This length of evaporator cools the upper part of a -80 °C freezer's chamber from outside its steel liner, and is then buried in foam for good. The liner is 762 mm wide outside and 686 mm deep, with rear corners of 16 mm radius; its front is open. Refrigerant arrives in an 8 mm tube on the right wall, 1,150 mm above the chamber floor, and leaves in another on the left wall at 790 mm. Both are 120 mm behind the liner's front. The joints are brazed and tested at 30 bar. The shop's bender takes 6 m of tube.

Starting on the right and ending on the left calls for an odd number of passes round the three walls. One pass is 1.9 m long, so three are the most that 6 m allows. They lie 140 mm apart, at 1,110, 970 and 830 mm, and the developed length comes to just under 6.0 m.

I choose copper, which brazes well and stays tough when cold. The tube is 9.5 mm with a 0.7 mm wall, so its bore is 8.1 mm. The neighbouring 8 mm tubes slide straight in, and no couplings are buried in the foam. At 30 bar the hoop stress is 3 × 8.1 / 1.4 = 17 MPa.

Every bend has a 20 mm radius, about twice the diameter. It also follows the liner's rear corners closely while the straight runs lie flat on the walls. Both ends turn upright and reach 40 mm from the middle line of their run. The bend takes 20 mm of that, and the other 20 mm is straight, which gives the torch a straight joint to work on.

The model, in OpenSCAD:

```openscad
// Wall coil. The solid's origin is the middle of the inlet end, with z up.
// Heights in WRAP_Z are from the ground, 570 mm below the chamber floor.

$fn = 96;

WIDTH = 1030;
DEPTH = 820;
WALL = 135;
SKIN = 1;
SIDE = WIDTH / 2;
ROOM_X = SIDE - WALL;
ROOM_Y = DEPTH - WALL;
LARGE = [9.5, 0.7, 20];  // d, wall, bend
WRAP_FRONT = 120;
WRAP_Z = [for (k = [0:7]) 1680 - 140 * k];
COIL_END = 40;

// To and fro on the liner's three walls.
function wraps(size, passes) =
    let (x = ROOM_X + SKIN + size[0] / 2, y = ROOM_Y + SKIN + size[0] / 2)
    [for (k = passes, hand = [k % 2 == 0 ? 1 : -1],
          point = [[x, WRAP_FRONT], [x, y], [-x, y], [-x, WRAP_FRONT]])
        [hand * point[0], point[1], WRAP_Z[k]]];

function raised(point, by) = point + [0, 0, by];

UPPER = wraps(LARGE, [0, 1, 2]);
WALL_COIL = [
    raised(UPPER[0], COIL_END),
    each UPPER,
    raised(UPPER[len(UPPER) - 1], -COIL_END)
];

// Vector v turned by angle t about the unit vector axis.
function turn(v, axis, t) =
    v * cos(t) + cross(axis, v) * sin(t) + axis * (axis * v) * (1 - cos(t));

// Direction across leg i, carried round the bends without twist.
function across(ways, i) =
    i == 0 ? [1, 0, 0]
           : turn(across(ways, i - 1), cross(ways[i - 1], ways[i]), 90);

function ring(station, r) =
    [for (k = [0:$fn - 1])
        station[0] + r * turn(station[2], station[1], 360 * k / $fn)];

// A tube along points, starting at the origin; it sets off vertically
// and every corner is a right angle.
module bent_tube(size, points) {
    d = size[0];
    wall = size[1];
    radius = size[2];
    path = [for (p = points) p - points[0]];
    last = len(path) - 1;
    ways = [for (i = [0:last - 1])
        (path[i + 1] - path[i]) / norm(path[i + 1] - path[i])];
    steps = $fn / 4;

    // each station: centre, direction along the tube, direction across it
    stations = [
        [path[0], ways[0], across(ways, 0)],
        for (i = [1:last - 1])
            let (a = ways[i - 1], b = ways[i], axis = cross(a, b),
                 centre = path[i] + radius * (b - a), side = across(ways, i - 1))
            for (k = [0:steps])
                let (t = 90 * k / steps)
                [centre - radius * turn(b, axis, t), turn(a, axis, t), turn(side, axis, t)],
        [path[last], ways[last - 1], across(ways, last - 1)]
    ];

    // out along the outer skin and back along the bore
    count = len(stations);
    rings = [
        for (k = [0:count - 1]) ring(stations[k], d / 2),
        for (k = [count - 1:-1:0]) ring(stations[k], d / 2 - wall)
    ];
    total = len(rings);

    polyhedron(
        points = [for (r = rings) each r],
        faces = [for (j = [0:total - 1], k = [0:$fn - 1])
            let (here = j * $fn, next = (j + 1) % total * $fn, m = (k + 1) % $fn)
            [here + k, next + k, next + m, here + m]],
        convexity = 10
    );
}

bent_tube(LARGE, WALL_COIL);
```
